Design the bumper for the front of a swimming inspection vehicle. When the vehicle runs head-on into a flat wall, the bumper must touch first, not the camera, whose front ends at y −48 when it looks straight ahead. The camera sits to starboard of its column and pans round it by 90° each way; panned to port, its outer front corner swings out as far as y −120.

Datum: the centreline and the nose of the deck plate, with y aft. The deck is 330 mm wide and 30 mm thick. Its side edges, x ±165, have M8 threads at y 213 and 293, at mid-thickness. The camera head's column, 60 mm across, rises through the plane of the deck at x 0, y 32. The bumper comes off before the head is taken out forwards.

The knock is 250 N, straight aft, at the middle of the front. The vehicle passes a 600 mm manhole, so stay within x ±270 and don't reach ahead of y −110. It lives in fresh water and gets scraped on concrete. Ten are needed a year.

One bent tube does this without welds: 316, 15.9 mm outside with a 2.4 mm wall. Its arms leave the deck's edges, spread to x ±236 and meet in a front bar at y −70. The bar's face stands 30 mm ahead of the camera while that looks straight ahead. It doesn't protect a panned camera: from about 14° to port the camera's corner passes the bar's face, and at worst it stands 42 mm ahead of it and hits the wall first. A bar that covered this would break the y −110 limit, so the controller's designer is asked for a lock: no forward thrust until the pan is within 10° of straight ahead, and the pan held there for as long as the vehicle moves forward; the camera then stays at least 5 mm behind the bar's face, even at the tilt of about 22° that brings its front rim furthest forward. The price is that the vehicle must stop before it films to the side.

Taken as a beam on two supports, the bar sees 250 × 0.472 / 4 = 29.5 N m. On a section modulus of 300 mm³ that is 98 MPa, under half of 316's yield.

The ends are pressed flat to 4.8 mm, so they lie against the deck's edge and need no brackets. Each flat is 106 mm long and takes two M8 screws 80 mm apart, which hold the arm against turning. The bar's ends stand 69 mm outboard of the flats, so each flat bends with 125 N × 69 mm = 8.6 N m, about 153 MPa at its drilled section. All bends share one radius of 40 mm. Cross holes of 3 mm let the tube flood.

The part in CadQuery (millimetres):

```python
"""Nose guard."""

import math
import cadquery as cq

CLEARANCE = {2: 2.4, 2.5: 2.9, 3: 3.4, 4: 4.5, 5: 5.5, 6: 6.6, 8: 9}
BEAM = 330
TUBE_D = 15.875
TUBE_WALL = 2.4
RAIL_BEND_R = 40
DRAIN_D, DRAIN_AT = 3, 55  # holes that let the rails flood, from the first and the last bend
FLAT_T, FLAT_W, FLAT_TAPER = 2 * TUBE_WALL, math.pi * (TUBE_D - TUBE_WALL) / 2 + TUBE_WALL, 1.2 * TUBE_D
TWO_BOLTS, FLAT_END = (13, 93), 13  # bolts from the tube's end; flat beyond the last
GUARD_X = 236
GUARD_YS = (306, 168, 76, -70)


def mirrored(half):
    return [*half, *((-c[0], *c[1:]) for c in reversed(half))]


GUARD_HALF = [(BEAM / 2 + TUBE_D / 2, GUARD_YS[0], 0), (BEAM / 2 + TUBE_D / 2, GUARD_YS[1], 0), (GUARD_X, GUARD_YS[2], 0), (GUARD_X, GUARD_YS[3], 0)]


def drain():
    """The cross hole after the first bend."""
    corner, toward = (cq.Vector(*c) for c in GUARD_HALF[1:3])
    way = (toward - corner).normalized()
    across = way.cross(cq.Vector(0, 0, 1))
    plane = cq.Plane(origin=corner + way * DRAIN_AT, xDir=(0, 0, 1), normal=across)
    return cq.Workplane(plane).circle(DRAIN_D / 2).extrude(TUBE_D, both=True)


def flat_end(flat, bolts):
    """A tube's end along z, pressed shut against its +x side."""
    middle = (TUBE_D - FLAT_T) / 2

    def size(share, wall):
        """The radius of an oval's ends and half the distance between their centres."""
        thick, wide = FLAT_T + (TUBE_D - FLAT_T) * share - 2 * wall, FLAT_W + (TUBE_D - FLAT_W) * share - 2 * wall
        return thick / 2, (wide - thick) / 2

    def oval(share, wall):
        """The edges of an oval, from the middle of its +x side."""
        r, h = size(share, wall)

        def at(x, y):
            return cq.Vector(middle * (1 - share) + x, y, flat + FLAT_TAPER * share)

        return [
            cq.Edge.makeLine(at(r, 0), at(r, h)),
            cq.Edge.makeThreePointArc(at(r, h), at(0, h + r), at(-r, h)),
            cq.Edge.makeLine(at(-r, h), at(-r, -h)),
            cq.Edge.makeThreePointArc(at(-r, -h), at(0, -h - r), at(r, -h)),
            cq.Edge.makeLine(at(r, -h), at(r, 0)),
        ]

    def taper(share, wall):
        """The solid between an oval and the round tube, ruled edge by edge."""
        r, h = size(share, wall)
        a = math.atan2(h, r)
        angles = [0, a, math.pi - a, math.pi + a, 2 * math.pi - a, 2 * math.pi]

        def at(angle):
            radius = TUBE_D / 2 - wall
            return cq.Vector(radius * math.cos(angle), radius * math.sin(angle), flat + FLAT_TAPER)

        low = oval(share, wall)
        high = [cq.Edge.makeThreePointArc(at(p), at((p + q) / 2), at(q)) for p, q in zip(angles, angles[1:])]
        sides = [cq.Face.makeRuledSurface(e, f) for e, f in zip(low, high)]
        caps = [cq.Face.makeFromWires(cq.Wire.assembleEdges(edges)) for edges in (low, high)]
        return cq.Workplane(obj=cq.Solid.makeSolid(cq.Shell.makeShell(sides + caps)))

    pressed = cq.Solid.extrudeLinear(cq.Wire.assembleEdges(oval(0, 0)), [], cq.Vector(0, 0, -flat))
    holes = cq.Workplane("YZ").pushPoints([(0, a) for a in bolts]).circle(CLEARANCE[8] / 2).extrude(TUBE_D)
    return cq.Workplane(obj=pressed).union(taper(0, 0)).cut(taper(0.1, TUBE_WALL)).cut(holes)


flat = TWO_BOLTS[-1] + FLAT_END
start = (GUARD_HALF[0][0], GUARD_YS[0] - flat - FLAT_TAPER, 0)
line = cq.Wire.makePolygon(mirrored([start, *GUARD_HALF[1:]])).fillet(RAIL_BEND_R)
tube = cq.Workplane("XZ", origin=start).circle(TUBE_D / 2).circle(TUBE_D / 2 - TUBE_WALL).sweep(line)

end_plane = cq.Plane(origin=GUARD_HALF[0], xDir=(-1, 0, 0), normal=(0, -1, 0))
end = cq.Workplane(obj=flat_end(flat, TWO_BOLTS).val().moved(cq.Location(end_plane)))
hole = drain()

result = tube.union(end).union(end.mirror("YZ")).cut(hole).cut(hole.mirror("YZ"))
```
